- Braces two upright square tubes where they cross a horizontal arm, and gives the mains and signal cords a place to be tied.
- Datum: the point on the arm's front face at mid-height and midway between the tubes, 3 mm from the middle of the arm's length. The face is 50 mm high.
- The tubes stand on that face, 25 mm deep, with 127 mm between their facing sides.
- Light panels lie flat against the tubes' fronts, so there is 25 mm of depth in all.
- Load: a sideways knock at the tubes' far ends, which tries to rack them on the arm.
- The cords run up and down, above and below the arm, and are held by ordinary straps.
- Quantity: 1,000 a year.

Alone, each tube is joined to the arm over only 50 mm of height. A plate between the tubes, 180 mm tall, holds them over 3.6 times that length, and the forces of a racking couple fall in the same ratio. In its own plane a thin plate is stiff enough, so 3 mm S235 will do. It lies on the arm's face and leaves 22 mm of depth for the cords.

It is 126.6 mm wide, which gives 0.18 mm a side to drop between the tubes before welding.

Four upright slots of 22 x 5 mm take the straps, in pairs 65 mm above and below the centre. They start 29 mm clear of the arm, so a strap can be threaded behind the plate. The 19 mm of metal between the two slots of a pair is what the strap goes round. Outline and slots are laser cut in one pass.

CAD program (FreeCAD, mm):

```python
"""Tie plate."""

import FreeCAD as App
import Part
from FreeCAD import Vector

PANEL_W = 300
GAP_X = 2
MOUNT_X = 75
WELD_GAP = 0.18  # a side, where a welded piece enters another
RAIL = 25
TIE_H, TIE_T = 180, 3
STRAP_SLOT, STRAP_PITCH = (22, 5), (24, 130)
PANEL_DX = (PANEL_W + GAP_X) / 2
TIE_W = 2 * (PANEL_DX - MOUNT_X - WELD_GAP) - RAIL


def strap_slot(x, y):
    length, width = STRAP_SLOT
    r = width / 2
    h = (length - width) / 2
    z = -1
    a = Vector(x + r, y - h, z)
    b = Vector(x + r, y + h, z)
    c = Vector(x - r, y + h, z)
    d = Vector(x - r, y - h, z)
    wire = Part.Wire([
        Part.LineSegment(a, b).toShape(),
        Part.Arc(b, Vector(x, y + h + r, z), c).toShape(),
        Part.LineSegment(c, d).toShape(),
        Part.Arc(d, Vector(x, y - h - r, z), a).toShape(),
    ])
    return Part.Face(wire).extrude(Vector(0, 0, TIE_T + 2))


plate = Part.makeBox(TIE_W, TIE_H, TIE_T, Vector(-TIE_W / 2, -TIE_H / 2, 0))
corners = [e for e in plate.Edges if e.BoundBox.ZLength > TIE_T / 2]
plate = plate.makeFillet(2, corners)

# for the straps that hold the cords
slots = [
    strap_slot(sx * STRAP_PITCH[0] / 2, sy * STRAP_PITCH[1] / 2)
    for sx in (-1, 1)
    for sy in (-1, 1)
]
plate = plate.cut(slots)

result = plate
Part.show(result)
```
